This is the port side of a small toy boat's hull. Datum: the transom's outside foot on the centre line, at the underside.

It glues to the edge of a 2.5 mm bottom and ends flush with that bottom's underside. The bottom's edge opens at 5.5° from the stern, follows a 114.5 mm radius centred at x 48, 73 mm across the centre line, and closes at 38.5° to the stem, about 140 mm forward. The side leans out 6°.

At the stern it covers the end of a transom raked aft 11° and finishes flush with its outer face. At the stem it meets the starboard side on the centre line. The transom's height will follow yours.

The boat floats 10 mm deep and dips up to 3.5° by the stern. We want at least 5 mm of rim above fresh water. Keep it light. 2,000 a year.

Height comes from the worst moment of the stroke. Seventy millimetres aft of the middle, 3.5° adds 4.3 mm to the 10 mm draught, and 5 mm of freeboard makes 19.3 mm. The side is 22 mm high at the stern, and its rim rises 2° to about 27 mm at the bow.

It is 1.5 mm spruce, cut flat and then bent hot. The surface is a straight run, one arc and a straight run, all leaning at the same 6°. It therefore bends in one direction only, and a flat blank takes the shape without stretching. On the 116 mm outer radius the bending strain is about 0.75 / 115 = 0.65%. That is close to what cold spruce bears, and a cold strip would keep pulling at its glue.

The lower edge is trimmed level with the bottom and the stern end to the transom's rake. The bow end is mitred on the centre line, so the two sides close on a flat glue face.

CAD program (FreeCAD, mm):

```python
"""Port side."""

import FreeCAD as App
import Part
from FreeCAD import Vector
from math import cos, radians, sin, tan

PLANK = 1.5  # thickness of the sides and the transom
FLARE = 6
TRANSOM_RAKE = 11
STERN_HEIGHT = 22
SHEER = 2  # the rim rises toward the bow, degrees
WIDEST_X = 48
SIDE_OFFSET = 43  # from the keel line, square to the side
SIDE_R = 116
STERN_ANGLE = 5.5
BOW_ANGLE = 38.5
HULL_LENGTH = 150


def polar(length, angle):
    return Vector(length * cos(radians(angle)), length * sin(radians(angle)), 0)


ARC_CENTRE = Vector(WIDEST_X, SIDE_OFFSET - SIDE_R, 0)


def side_points(inset):
    """The port side's face, inset from the outside, laid flat in XY: past the stern, the arc's start, middle and end, past the bow."""
    aft, middle, fore = (ARC_CENTRE + polar(SIDE_R - inset, 90 + a) for a in (STERN_ANGLE, 0, -BOW_ANGLE))
    return aft - polar(HULL_LENGTH / 3, STERN_ANGLE), aft, middle, fore, fore + polar(HULL_LENGTH / 3, -BOW_ANGLE)


outer, inner = side_points(0), side_points(PLANK)
edges = [Part.Arc(*outer[1:4]).toShape()]
edges += Part.makePolygon([outer[3], outer[4], inner[4], inner[3]]).Edges
edges += [Part.Arc(inner[3], inner[2], inner[1]).toShape()]
edges += Part.makePolygon([inner[1], inner[0], outer[0], outer[1]]).Edges
profile = Part.Face(Part.Wire(edges))
profile.translate(Vector(0, 0, -2 * STERN_HEIGHT))
side = profile.extrude(Vector(0, 0, 4 * STERN_HEIGHT))
side.rotate(Vector(0, 0, 0), Vector(1, 0, 0), -FLARE)

# Chine, rim, stern end and the mitre at the stem
stern_x = -STERN_HEIGHT * tan(radians(TRANSOM_RAKE))
fore_x = 2 * HULL_LENGTH
envelope = Part.Face(Part.makePolygon([
    Vector(0, 0, 0),
    Vector(fore_x, 0, 0),
    Vector(fore_x, 0, STERN_HEIGHT + (fore_x - stern_x) * tan(radians(SHEER))),
    Vector(stern_x, 0, STERN_HEIGHT),
    Vector(0, 0, 0),
])).extrude(Vector(0, 2 * SIDE_OFFSET, 0))

result = side.common(envelope)
Part.show(result)
```
